- Needed: 3,000 a year, for the release coil of a spring-applied brake inside a servo motor.
- It carries 720 turns of 0.56 mm wire (0.62 mm over the enamel) and insulates them from the steel magnet body.
- It lies in a ring groove of that body, from 42 to 60 mm radius and 27 mm deep. At least 2 mm of casting resin must cover it at the groove's mouth.
- The coil runs on 24 V and gives off 35 W for as long as the brake is released.
- The winding is done before the bobbin goes into the groove.

The wire needs a channel with smooth, insulating walls, 3,000 times a year. I mould it in glass-filled, flame-retardant PBT, which keeps its shape under winding tension.

Length is 24 mm, which leaves 3 mm of the groove for resin. The bore is 84.4 mm and the outside 118.6 mm, so it drops in with 0.2 mm inside and 0.7 mm outside.

Walls are 1.5 mm at their thinnest. The channel is 15.3 mm deep and at least 20.4 mm wide: 32 turns a layer and 24 layers make 768 places for 720 turns.

Two slides form the channel. The flanges' inner faces lean 0.3 mm so the slides part cleanly, and the bore widens by 0.3 mm in radius along its length for the core. Radii of 0.75 mm ease the channel's corners.

CAD program (CadQuery, mm):

```python
"""Brake bobbin."""

import cadquery as cq

COIL_GROOVE = (42, 60)
BOBBIN_T = 1.5
BOBBIN_L = 24


def half_section(points):
    """A turned profile of (radius, z) corners, to revolve about z."""
    return cq.Workplane("XZ").polyline(points).close()


BOBBIN_BORE, BOBBIN_D = 2 * COIL_GROOVE[0] + 0.4, 2 * COIL_GROOVE[1] - 1.4
BOBBIN_LEAN = 0.3   # draft of the flanges' inner faces
BOBBIN_CORE_R = BOBBIN_BORE / 2 + BOBBIN_T + 0.3
BOBBIN_CHANNEL = [(BOBBIN_D / 2, -BOBBIN_T), (BOBBIN_CORE_R, -BOBBIN_T - BOBBIN_LEAN),
                  (BOBBIN_CORE_R, BOBBIN_T + BOBBIN_LEAN - BOBBIN_L), (BOBBIN_D / 2, BOBBIN_T - BOBBIN_L)]
BOBBIN_BORE_LINE = [(BOBBIN_BORE / 2 + 0.3, -BOBBIN_L), (BOBBIN_BORE / 2, 0)]


def channel_corners(body):
    return body.edges("%CIRCLE").filter(lambda edge: abs(edge.radius() - BOBBIN_CORE_R) < 0.01)


bobbin = half_section(
    [(BOBBIN_D / 2, 0), *BOBBIN_CHANNEL, (BOBBIN_D / 2, -BOBBIN_L), *BOBBIN_BORE_LINE]
).revolve(360, (0, 0, 0), (0, 1, 0))
bobbin = channel_corners(bobbin).fillet(BOBBIN_T / 2)

result = bobbin
```
